A PTFE bellows is sealed to its pump head by pressing on a lip at its open end. You are designing what presses on it.

Datum: the back of the lip, + away from the head.
- Lip: 124 mm outside diameter. Behind it is a neck of 94 mm diameter, 7.5 mm long, then the first fold, again 124 mm. The fold's edge comes up to 0.8 mm nearer as the bellows shortens.
- Head and barrel surround you with a 131 mm bore.
- The barrel pushes from behind, on a shoulder that starts at 127 mm diameter. The shoulder's depth will be turned to suit your part.

The push is about 11 kN, held for years. PTFE creeps, so load the lip evenly and over as much of it as you can. The space is dry air, but acid can reach it if the bellows cracks. 300 pumps a year.

A ring that fills the neck cannot pass over the 124 mm folds, so it is made as two equal halves, 600 a year. They are laser-cut from 304 plate, which needs no coating and survives a leak until service.

The bore is 97 mm, 1.5 mm clear of the neck all round. The ring therefore bears on the lip from 97 to 124 mm: 4,690 mm², or about 2.3 MPa on average under 11 kN.

The outside is 130.6 mm, which centres in the 131 mm bore and leaves the barrel a 1.8 mm wide shoulder to push on. That push lies outside the lip, so the ring has to carry it inward by bending. This calls for steel and thickness.

Stock plate of 6.35 mm is about the most that fits: 7.5 - 0.8 leaves 6.7 mm. A gap of 0.4 mm between the halves makes sure that they never jam against each other.

The load on the lip is not even, though. The push acts about 8.9 mm outside the middle of the lip load. Under an even lip load it would roll even an uncut ring of this section (16.8 x 6.35³ / 12 = 358 mm⁴) by 11,000 x 8.9 x 57 / (2π x 193,000 x 358) = 0.013 rad, or 0.17 mm across the 13.5 mm that bear, and two halves are no stiffer. The lip's outer edge therefore carries well over 2.3 MPa, and its inner edge less. The cure is a neck 3.2 mm longer, for 9.53 mm plate, which would roll by only 0.05 mm.

The part in build123d (millimetres):

```python
"""Retaining ring. In two halves, so that it bears on the whole lip."""

from build123d import *

RING_D = 131
RING_PLAY = 0.4
RING_BORE = 97
RING_T = 6.35
SPLIT = 0.4
UP = (Align.CENTER, Align.CENTER, Align.MIN)
CUT = Mode.SUBTRACT


def disc(d, z0, z1, mode=Mode.ADD):
    with Locations((0, 0, z0)):
        Cylinder(d / 2, z1 - z0, align=UP, mode=mode)


def bore(d, z0, z1):
    disc(d, z0, z1, CUT)


def half_ring(d, thickness):
    """One of two halves that close round a neck of the bellows."""
    disc(d, 0, thickness)
    bore(RING_BORE, 0, thickness)
    split(bisect_by=Plane.ZX.offset(SPLIT / 2))


with BuildPart() as half:
    half_ring(RING_D - RING_PLAY, RING_T)

result = half.part
```
